Four cables, 4 to 6.5 mm thick, must be led round a vertical ram and let hang behind it. This arm carries them. It is fixed to the front of an upright bracket by two M5 screws 17 mm apart on a level line; their midpoint on the bracket's face is the datum. Above the screws the bracket bends forward into a shelf, 35 mm wide and centred on them. Its underside is 13.5 mm above the datum, and the inside of the bend starts at 9.5 mm. The cables come over this shelf from the front, 21 to 42 mm above the datum. The ram moves up and down from 18 to 93 mm behind that face, and from 105.5 mm left to 14.5 mm right. The cables hang from a clamp, 38 x 14 mm with two M4 screws 28 mm apart. Its seat faces forward, 239 mm behind the datum, 52.5 mm to the left and 43.5 mm lower. Cables and clamp weigh well under 1 kg, but the whole moves sideways in quick starts. The need is 100 a year, for dry indoor use.

The arm has to pass round three sides of the ram, so it is a U seen from above: a front flange, a web beside the ram and a back flange. One piece of 4 mm S235, laser-cut and bent twice, gives that without a weld. It is powder coated black.

The web runs 11.5 mm from the ram's side. The thickest cable lies on its inner face and still keeps 5 mm from the ram. It is 24 mm high and falls 44 mm on its way back, which brings the cables down to the clamp in a gentle slope. There a tab hangs from the back flange with two M4 threads.

The front flange ends in a pad 17 mm high with two 5.5 mm holes. This is the weakest place: arm and cables twist it with an estimated 0.8 N m, which gives 800 / (0.284 × 17 × 4²) = 10 MPa. A sideways start at 10 m/s² bends it with about the same moment, which gives 800 / (17 × 4² / 6) = 18 MPa. Together that is √(18² + 3 × 10²) = 25 MPa, and S235 yields at 235 MPa.

The model, in CadQuery:

```python
"""Loop arm. x runs back, y up and z to the right; the datum, midway between the M5 screws on the bracket's face, lies at (4, -19.5, 121)."""

import math
import cadquery as cq

WIDTH = 120
PLACE = {"X": 268, "guide": 268, "Y": 335, "Z": 325}
BEAM_X = 338
THICK = 4
CORNER_R = 2
ARM_X = 31
ARM_W = 35
ARM_SCREWS = (9, 26)
LOOP_ARM_H, LOOP_ARM_L, LOOP_ARM_GAP, LOOP_ARM_FALL = 24, 247, 5, 44  # the arm that leads the cables round the ram
PAD_TOP, PAD_H, PAD_SLANT, HANGER_DROP = -11, 17, 20, 26  # its pad on the bracket, and the tab for its clamp
SERVO_D = 6.5
CLAMP_W = 38
CLAMP_L = 14
CLAMP_PITCH = 28
CLAMP_TAP = 4
RAM_CLAMP = (7, 160)
CLEARANCE = {3: 3.4, 4: 4.5, 5: 5.5, 6: 6.6}
HALF = WIDTH / 2
SADDLE_X = BEAM_X - PLACE["Y"]
LOOP_ARM_X = SADDLE_X - HALF - LOOP_ARM_GAP - SERVO_D - THICK
LOOP_X = SADDLE_X - RAM_CLAMP[0]
SIDES = (-1, 1)


def rounded(corners):
    """A face through corners (x, y) or (x, y, radius)."""
    points = [c[:2] for c in corners]
    sketch = cq.Sketch().polygon(points + points[:1])
    for x, y, radius in (c for c in corners if len(c) == 3):
        sketch = sketch.vertices(cq.selectors.NearestToPointSelector((x, y, 0))).fillet(radius).reset()
    return sketch


HANGER = (LOOP_ARM_L - THICK, CLAMP_L / 2 - LOOP_ARM_FALL - HANGER_DROP, LOOP_X - LOOP_ARM_X)  # the seat of the clamp that the cables hang from
# its web lies flat: x runs back beside the ram, y up, and z along the flanges
BRACKET_HOLES = [(PAD_TOP - PAD_H / 2, ARM_X + x - LOOP_ARM_X) for x in ARM_SCREWS]
CLAMP_HOLES = [(HANGER[1], HANGER[2] + s * CLAMP_PITCH / 2) for s in SIDES]


def loop_arm_web():
    """Corners (x, y) of the web's lower edge, which falls toward the back."""
    return [(2 * THICK, 0), (3 * THICK, 0), (LOOP_ARM_L - 3 * THICK, -LOOP_ARM_FALL), (LOOP_ARM_L - 2 * THICK, -LOOP_ARM_FALL)]


def loop_arm_flanges():
    """Corners (y, z) of the front and the back flange, from the lower edge at the bend round to the upper one."""
    root, pad, tip, low = 2 * THICK, ARM_X - LOOP_ARM_X - PAD_SLANT / 4, ARM_X + ARM_W - LOOP_ARM_X, PAD_TOP - PAD_H
    front = [(0, root), (0, pad - 2 * PAD_SLANT, THICK), (low, pad - PAD_SLANT / 4, THICK), (low, tip, CORNER_R), (PAD_TOP, tip, CORNER_R),
             (PAD_TOP, pad, THICK), (LOOP_ARM_H, pad - PAD_SLANT, THICK), (LOOP_ARM_H, root)]
    near, far = (HANGER[2] + s * CLAMP_W / 2 for s in SIDES)
    back = [(0, root), (0, near, THICK), (-HANGER_DROP, near, CORNER_R), (-HANGER_DROP, far, CORNER_R), (LOOP_ARM_H, far, LOOP_ARM_H), (LOOP_ARM_H, root)]
    return front, [(y - LOOP_ARM_FALL, *rest) for y, *rest in back]


def bend(root, y, side):
    """The quarter bend from the web's end at x = root to the flange on that side."""
    outer, inner, diagonal = 2 * THICK, THICK, math.sqrt(0.5)
    return (
        cq.Workplane("XZ", origin=(0, y, 0))
        .moveTo(root + side * outer, outer)
        .threePointArc((root + side * outer * diagonal, outer - outer * diagonal), (root, 0))
        .lineTo(root, outer - inner)
        .threePointArc((root + side * inner * diagonal, outer - inner * diagonal), (root + side * inner, outer))
        .close()
        .extrude(-LOOP_ARM_H)
    )


edge = loop_arm_web()
arm = (
    cq.Workplane("XY")
    .polyline(edge + [(x, y + LOOP_ARM_H) for x, y in reversed(edge)])
    .close()
    .extrude(THICK)
)
for flange, x, (root, y), side in zip(loop_arm_flanges(), (0, LOOP_ARM_L - THICK), (edge[0], edge[-1]), SIDES):
    arm = arm.union(bend(root, y, side))
    arm = arm.union(cq.Workplane("YZ", origin=(x, 0, 0)).placeSketch(rounded(flange)).extrude(THICK))

arm = arm.cut(cq.Workplane("YZ").pushPoints(BRACKET_HOLES).circle(CLEARANCE[5] / 2).extrude(THICK))
arm = arm.cut(cq.Workplane("YZ", origin=(HANGER[0], 0, 0)).pushPoints(CLAMP_HOLES).circle(CLAMP_TAP / 2).extrude(THICK))

result = arm
```
